- What it does: holds the clamp screw that locks an exercise bike's handlebar on its slide.
- It is welded onto a ridge of a six-sided steel socket. The ridge is a 120 degree edge; its line is the datum, and heights run square out from it.
- Clamp lever: 85 mm long, with an M16 x 1.5 stud whose tip stands about 10.5 mm above the datum when tight.
- Clamp block: 14 mm round, slides through the boss into the socket. An M4 set screw from the side, 4.6 mm above the datum, runs in its slot and keeps it from turning.
- Load: about 2.6 kN along the stud, from 100 N on the lever, at every adjustment.
- Needed: 3,000 a year. Indoors.

A round part with a thread down its middle is a lathe job, and it must weld to the socket, so it is turned from mild steel bar.

One bore of 14.5 mm runs right through for the block. The M16 thread starts 8 mm up and ends at the top, at 26 mm. With its tip at 10.5 mm, the stud has about 15 mm of thread in hold, nearly its own diameter, which suits a screw that is worked often.

The outside is 30 mm. That leaves 7.75 mm of wall beside the block, enough thread for the M4 set screw.

The foot reaches 6.5 mm below the ridge and is milled with a 120 degree notch. It straddles the edge, so the boss squares itself before welding and has sloping flanks to weld along.

CAD program (OpenSCAD, mm):

```openscad
// Socket boss.

$fn = 96;
eps = 0.01;

SOCKET_BORE = 46;
HEX_WALL = 2.5;
SOCKET_T = 2;
BLOCK_D = 14;
BLOCK_SUNK = 10;
BLOCK_SCREW = 6;

// From the middle of a hexagon to its sharp corner.
function corner(across) = across / sqrt(3);

HOUSING_AF = SOCKET_BORE + 2 * HEX_WALL;
SOCKET_AF = SOCKET_BORE + 2 * SOCKET_T;
SOCKET_SUNK = BLOCK_SUNK + corner(HOUSING_AF) - corner(SOCKET_AF);
CLAMP_BOSS = [30, -6.5, 26];    // diameter, bottom, top
CLAMP_THREAD = [16, 8, 26];

// A 120 degree notch that sinks to z = 0 from below, along x.
module vee(width = 60) {
    depth = width / 2 * tan(30);
    rotate([90, 0, 90])
        linear_extrude(height = 120, center = true)
            polygon([[0, 0], [-width / 2, -depth], [width / 2, -depth]]);
}

d = CLAMP_BOSS[0];
z0 = CLAMP_BOSS[1];
z1 = CLAMP_BOSS[2];
thread_d = CLAMP_THREAD[0];
thread_z0 = CLAMP_THREAD[1];
thread_z1 = CLAMP_THREAD[2];

module boss(chamfer = 0.5) {
    rotate_extrude()
        polygon([
            [0, z0],
            [d / 2 - chamfer, z0],
            [d / 2, z0 + chamfer],
            [d / 2, z1 - chamfer],
            [d / 2 - chamfer, z1],
            [0, z1]
        ]);
}

module bore() {
    translate([0, 0, z0 - eps])
        cylinder(d = BLOCK_D + 0.5, h = z1 - z0 + 2 * eps);
}

module thread() {
    translate([0, 0, thread_z0])
        cylinder(d = thread_d, h = thread_z1 - thread_z0 + eps);
}

module screw() {
    translate([0, -15 - eps, SOCKET_SUNK - BLOCK_SCREW])
        rotate([-90, 0, 0])
            cylinder(d = 4, h = 10 + eps);
}

difference() {
    boss();
    bore();
    thread();
    vee();
    screw();
}
```
